One key on a drone's back switches it on and stops its motors. A crew member presses it outdoors, perhaps in gloves and with dew on the cover. All heights are above the face of the circuit board, on the key's axis.

- A push switch on the board is 2 mm high and needs only a light press.
- The cover over the board has a round hole, about 6.5 mm across. Inside, the cover has a flat face round that hole, 9.4 mm across, at 5.8 mm.
- The cover's outer surface slopes here, from 11 mm at the front of the hole to 8 mm at its rear.
- The key must not press the switch at rest, must return by itself, and must not fall out when the cover is on.
- Water that runs through the hole should stay off the switch.
- 5,000 a year.

Return spring, key and seal can be one piece if the material is soft, so the button is pressed in silicone.

A skirt 9.4 mm across stands on the board round the switch and reaches up to the cover's inner face at 5.8 mm. It is wider than the hole, so the cover traps it, and it keeps drips off the switch.

A web 0.7 mm thick joins the skirt to the key and flexes as the spring; its force must be tested. From its middle a stem about 2.4 mm across hangs to 2.2 mm, which leaves 0.2 mm over the switch at rest.

The key is 6 mm across, so it moves freely in the hole. Its top, with a 1 mm rounded edge, stands at 11.2 mm: almost level with the cover in front, and about 3 mm proud behind. All the walls lean slightly, so that the mould's halves release it.

CAD program (build123d, mm):

```python
"""Button."""

from build123d import *

BUTTON_D = 6
BUTTON_SKIRT = 9.4
BUTTON_SEAT = 92
BUTTON_TOP = 97.4
SWITCH_H = 2
RADIO = (42, 34, 1)
RADIO_Z = 85.2
RADIO_FACE = RADIO_Z + RADIO[2]


def outline(*corners):
    """A flat face in XY through (x, y), or (x, y, radius) for a round corner."""
    face = Face(Wire.make_polygon([c[:2] for c in corners]))
    for x, y, radius in (c for c in corners if len(c) == 3):
        face = face.fillet_2d(radius, [face.vertices().sort_by_distance((x, y, 0))[0]])
    return face if face.normal_at().Z > 0 else -face


def profile(*corners):
    """The same through (radius, height), to be revolved about Z."""
    return Plane.XZ * outline(*corners)


key, skirt, seat, top = BUTTON_D / 2, BUTTON_SKIRT / 2, BUTTON_SEAT - RADIO_FACE, BUTTON_TOP - RADIO_FACE
with BuildPart() as button:
    revolve(profile((0, SWITCH_H + 0.2), (1.2, SWITCH_H + 0.2), (1.3, seat - 0.7), (skirt - 1, seat - 0.7), (skirt - 0.9, 0), (skirt, 0),
                    (skirt - 0.1, seat), (key, seat), (key - 0.1, top, 1), (0, top)), Axis.Z)

result = button.part
```
